Each end of a greased linear bushing needs a seal against light dust. Heights are from the steel seat inside the sleeve, outward.
- Shaft: 16 mm, ground, sliding both ways.
- A steel stiffening ring, 22.2 mm outside, 19 mm inside and 1 mm thick, lies on the seat and is to be bonded into the seal.
- Sleeve bore: 23.7 mm, with a retaining groove of 24.4 mm diameter from 0.8 to 1.5 mm. The groove's inner flank slopes, from the bore at 0.3 mm to the full diameter at 0.8 mm.
- The sleeve's end face is at 3.05 mm; nothing may reach it.
- The seal is pressed in by hand tool and must hold itself, even if a shaft catches on it with 100 N.
- Drag on the shaft: 2.5 N at most.
- Temperature: -20 to +80 °C.
- Two per bushing, 400,000 a year.

Grease and this temperature range suit nitrile rubber. It is pressed and cured directly onto the steel ring, which saves a joining step.

The bead is 24.8 mm across, so the groove squeezes its 1.3 mm of rubber by 0.2 mm a side. It spans heights 0.8 to 1.1 mm. Its outer edge is therefore 0.4 mm past the groove's edge when the ring seats, and it snaps in despite tolerances. A cone from 22.8 mm leads it through the bore.

The lip points outward, to turn dust away. Its bore is 15.7 mm, 0.3 mm under the shaft, with a 0.3 mm long land. The rubber inside the steel ring is unsupported and lets the lip follow the shaft with light pressure; the drag, and the bead's hold against 100 N, still have to be measured. The lip ends in a small flat at 2.4 mm, 0.65 mm below the end face.

The part in FreeCAD (millimetres):

```python
"""Seal."""

import FreeCAD as App
import Part
from FreeCAD import Vector

SHAFT_D = 16  # takes a hardened g6 shaft
MOUTH_D = 23.7
RING_D = 22.2
RING_T = 1
SEAL_T, SEAL_FACE_D, SEAL_BLEND = 1.8, 23.2, 0.3
NOSE_D, BEAD_D = 22.8, 24.8  # the bead is drawn free; its groove squeezes it by 15% against the ring
BEAD_FROM, BEAD_TO = 0.8, 1.1  # it is 0.4 past the edge of the groove when the ring seats
LIP_D, LIP_TOP_D, LIP_ROOT_D, LIP_H = SHAFT_D - 0.3, 16.7, 17.8, 2.4
LIP_LAND, HEEL_D = 0.3, 16.6

section = [
    (HEEL_D / 2, RING_T), (RING_D / 2, RING_T), (RING_D / 2, 0),  # bonded to the ring
    (NOSE_D / 2, 0), (BEAD_D / 2, BEAD_FROM), (BEAD_D / 2, BEAD_TO), (MOUTH_D / 2, BEAD_TO),  # lead-in and bead
    (SEAL_FACE_D / 2, SEAL_T), (LIP_ROOT_D / 2, SEAL_T),  # face
    (LIP_TOP_D / 2, LIP_H), (LIP_D / 2, LIP_H), (LIP_D / 2, LIP_H - LIP_LAND),  # lip
]
points = [Vector(x, 0, z) for x, z in section]
profile = Part.Face(Part.makePolygon(points + points[:1]))
seal = profile.revolve(Vector(0, 0, 0), Vector(0, 0, 1), 360)

rim = [e for e in seal.Edges
       if isinstance(e.Curve, Part.Circle)
       and abs(e.Curve.Radius - SEAL_FACE_D / 2) < 1e-4
       and abs(e.Curve.Center.z - SEAL_T) < 1e-4]
seal = seal.makeFillet(SEAL_BLEND, rim)  # rim of the face

result = seal
Part.show(result)
```
